Two battery cells side by side form one pole of a pack, and this part takes their current to a circuit board. The datum is midway between the cell axes, on the cells' front end faces.

- Cells: 18.4 mm across, axes 9.4 mm to each side, welded by laser from the front. Positive caps are 6.6 mm across.
- Board: from 7.8 to 6.2 mm below the axes, rear edge 3.6 mm ahead. It is lowered over this part, then soldered on top.
- Board slot: 18 × 1 mm with round ends, lying across, centred 6.6 mm ahead.
- A plastic floor lies 10 mm below the axes.
- The other pole's centre is 37.6 mm to one side.
- Current: 25 A for 180 s, with little cooling.
- Needed: 100,000 a year.

The current and the weld settle the material: 0.3 mm copper, thin enough to weld and bend, made in a progressive die.

A 31 × 12 mm plate covers both cell centres. A 7 × 0.8 mm slit at each lets the metal on either side lie flat for its weld.

The tail is 17 mm wide, which leaves about 0.4 mm of play at each end of the slot. Its 5.1 mm² carries 4.9 A/mm². Uncooled, that warms it by 1.7e-8 × (4.9e6)² × 180 / 3.45e6 = 21 K.

The tail runs 0.4 mm above the floor, then turns up with a 0.5 mm inside radius. The leg ends 1 mm above the board for solder, and 0.8 mm corner chamfers lead it into the slot.

The model, in FreeCAD:

```python
"""Terminal link. The plate lies on the cell ends at y = 0; its tail runs under the board and up through a slot."""

import math
import FreeCAD as App
import Part
from FreeCAD import Vector

CELL_PITCH, CELL_Y, CELL_Z = 18.8, 56.6, 11.8
LINK_T, LINK_W, LINK_H, LINK_R, WELD_SLIT = 0.3, 31, 12, 3, (7, 0.8)
TONGUE_R = 0.5
TAIL_W, TAIL_Z, LEG_Y, LEG_TOP, LEG_LEAD, BEND_R, LEG_SLOT = 17, 2.2, 50, 6.6, 0.8, 0.5, (18, 1)
LEG_PLAY = 0.2  # to the nearer wall of the slot, filled with solder
LEG_FRONT = LEG_Y + LEG_SLOT[1] / 2 - LEG_PLAY - LINK_T


def edges_along_y(shape):
    return [e for e in shape.Edges if abs(e.tangentAt(e.FirstParameter).y) > 0.999]


def extruded(curves, direction):
    wire = Part.Wire([c.toShape() for c in curves])
    return Part.Face(wire).extrude(direction)


def weld_slit(x):
    length, width = WELD_SLIT
    r = width / 2
    a = length / 2 - r
    return extruded(
        [
            Part.LineSegment(Vector(x - a, 0, -r), Vector(x + a, 0, -r)),
            Part.Arc(Vector(x + a, 0, -r), Vector(x + a + r, 0, 0), Vector(x + a, 0, r)),
            Part.LineSegment(Vector(x + a, 0, r), Vector(x - a, 0, r)),
            Part.Arc(Vector(x - a, 0, r), Vector(x - a - r, 0, 0), Vector(x - a, 0, -r)),
        ],
        Vector(0, -LINK_T, 0),
    )


def link_plate(cells, height, tongue=None):
    """A plate over so many cell ends, slit at each so that it lies flat for the welds on both sides."""
    length = LINK_W + (cells - 2) * CELL_PITCH
    plate = Part.makeBox(length, LINK_T, height, Vector(-length / 2, -LINK_T, -height / 2))
    plate = plate.makeFillet(LINK_R, edges_along_y(plate))
    if tongue:
        width, reach = tongue
        strip = Part.makeBox(width, LINK_T, abs(reach), Vector(-width / 2, -LINK_T, min(reach, 0)))
        plate = plate.fuse(strip).removeSplitter()
        corners = [
            e for e in edges_along_y(plate) if math.isclose(abs(e.CenterOfMass.x), width / 2, abs_tol=1e-5)
        ]
        plate = plate.makeFillet(TONGUE_R, corners)
    slits = [weld_slit((i - (cells - 1) / 2) * CELL_PITCH) for i in range(cells)]
    return plate.cut(slits)


def tail_point(y, z):
    return Vector(-TAIL_W / 2, y, z)


low, leg, top = TAIL_Z - CELL_Z, LEG_FRONT - CELL_Y, LEG_TOP - CELL_Z
outer_r = BEND_R + LINK_T
bend_z = low + outer_r
inner_mid, outer_mid = BEND_R * math.sqrt(0.5), outer_r * math.sqrt(0.5)

p1 = tail_point(0, -LINK_H / 2)
p2 = tail_point(-LINK_T, -LINK_H / 2)
p3 = tail_point(-LINK_T, bend_z)
p4 = tail_point(-outer_r, low + LINK_T)
p5 = tail_point(leg + outer_r, low + LINK_T)
p6 = tail_point(leg + LINK_T, bend_z)
p7 = tail_point(leg + LINK_T, top)
p8 = tail_point(leg, top)
p9 = tail_point(leg, bend_z)
p10 = tail_point(leg + outer_r, low)
p11 = tail_point(-outer_r, low)
p12 = tail_point(0, bend_z)

tail = extruded(
    [
        Part.LineSegment(p1, p2),
        Part.LineSegment(p2, p3),
        Part.Arc(p3, tail_point(-outer_r + inner_mid, bend_z - inner_mid), p4),
        Part.LineSegment(p4, p5),
        Part.Arc(p5, tail_point(leg + outer_r - inner_mid, bend_z - inner_mid), p6),
        Part.LineSegment(p6, p7),
        Part.LineSegment(p7, p8),
        Part.LineSegment(p8, p9),
        Part.Arc(p9, tail_point(leg + outer_r - outer_mid, bend_z - outer_mid), p10),
        Part.LineSegment(p10, p11),
        Part.Arc(p11, tail_point(-outer_r + outer_mid, bend_z - outer_mid), p12),
        Part.LineSegment(p12, p1),
    ],
    Vector(TAIL_W, 0, 0),
)
lead_edges = [e for e in edges_along_y(tail) if math.isclose(e.CenterOfMass.z, top, abs_tol=1e-5)]
tail = tail.makeChamfer(LEG_LEAD, lead_edges)

result = tail.fuse(link_plate(2, LINK_H, (TAIL_W, -LINK_H / 2 - 2))).removeSplitter()
Part.show(result)
```
